- End shield between a small frameless motor and the strain wave reducer that it drives, in a robot wrist.
- Datum: the motor housing's face, z = 0, positive toward the reducer.
- Motor housing: bore 36.04 mm, six M3 threads on a 44 mm circle.
- Windings end at z = −3.5; a 19 mm collar on the shaft ends at z = −4.9.
- The shaft runs in two bearings 6 × 12 × 4, side by side from z = −4.5 to 3.5. In braking, the reducer thrusts the shaft back toward the motor.
- Reducer ring: 50 mm across, seated at z = 5, held by the same six screws. An O-ring 37 × 1 must seal against it.
- The output housing's 50 mm bore is centred on this part.
- The wave generator's 8 mm hub reaches back to z = 3.5.
- Up to 5400 rpm; 12 N·m peak at the reducer ring.
- 150 a year.

The shield puts motor, shaft and output housing on one centre. I turn it from 6061-T6, with both pilots and the bearing seat in one chucking.

The main disc is 5 mm thick and 49.96 mm across, and it centres the output housing. A step of 36 mm reaches 2 mm into the motor's bore and stops 1.5 mm short of the windings. From there a slim 16 mm boss carries the bearing seat on to z = −4.5, inside the windings and 0.4 mm clear of the shaft's collar.

Both bearings go in from the motor side, against a lip at z = 3.5. The lip's 10 mm bore lets the wave generator's hub through. The seat has a shoulder on this side only, so the outer rings are pressed and also bonded against the thrust in braking.

A recess 39 mm across and 0.8 mm deep takes the 1 mm O-ring, and squeezes it by 0.2 mm when the reducer's ring is drawn down. The six screws pass through plain 3.4 mm holes and clamp ring, shield and housing together.

The part in CadQuery (millimetres):

```python
"""Roll shield. Here z counts from the wrist's pitch axis: the motor housing's face, the brief's z = 0, lies at z = 36. Positive is toward the reducer in both."""

import cadquery as cq

CLEAR = {2: 2.4, 2.5: 2.9, 3: 3.4, 4: 4.5, 5: 5.5, 6: 6.6}  # ISO 273 medium
TIGHT = 0.01
SLIP = 0.04  # play of the main disc in the output housing's bore, taken off the disc
LEAD = 0.3  # lead-in chamfer

SHORT_14 = dict(od=50, pcd=44, n=6, m=3)
STATOR_36 = dict(od=36)
O_RING_SEAT = 0.8  # depth for a 1 mm cord
WRIST_FACE = 36
ROLL_PLATE = 41
ROLL_BEARING_Z = 31.5

bore_r = (12 - TIGHT) / 2
stator_r = STATOR_36["od"] / 2
disc_r = (SHORT_14["od"] - SLIP) / 2

# (radius, z) round the half section
profile = [
    (bore_r, ROLL_BEARING_Z + LEAD),
    (bore_r + LEAD, ROLL_BEARING_Z),
    (8 - LEAD, ROLL_BEARING_Z),
    (8, ROLL_BEARING_Z + LEAD),
    (8, 34),
    (stator_r - LEAD, 34),
    (stator_r, 34 + LEAD),
    (stator_r, WRIST_FACE),
    (disc_r - LEAD, WRIST_FACE),
    (disc_r, WRIST_FACE + LEAD),
    (disc_r, ROLL_PLATE - LEAD),
    (disc_r - LEAD, ROLL_PLATE),
    (19.5, ROLL_PLATE),
    (19.5, ROLL_PLATE - O_RING_SEAT),
    (5, ROLL_PLATE - O_RING_SEAT),
    (5, ROLL_BEARING_Z + 8),
    (bore_r, ROLL_BEARING_Z + 8),
]

piece = cq.Workplane("XZ").polyline(profile).close().revolve(360, (0, 0), (0, 1))

# Screw holes
result = (
    piece.copyWorkplane(cq.Workplane("XY", origin=(0, 0, ROLL_PLATE)))
    .polarArray(SHORT_14["pcd"] / 2, 30, 360, SHORT_14["n"])
    .hole(CLEAR[SHORT_14["m"]])
)
```
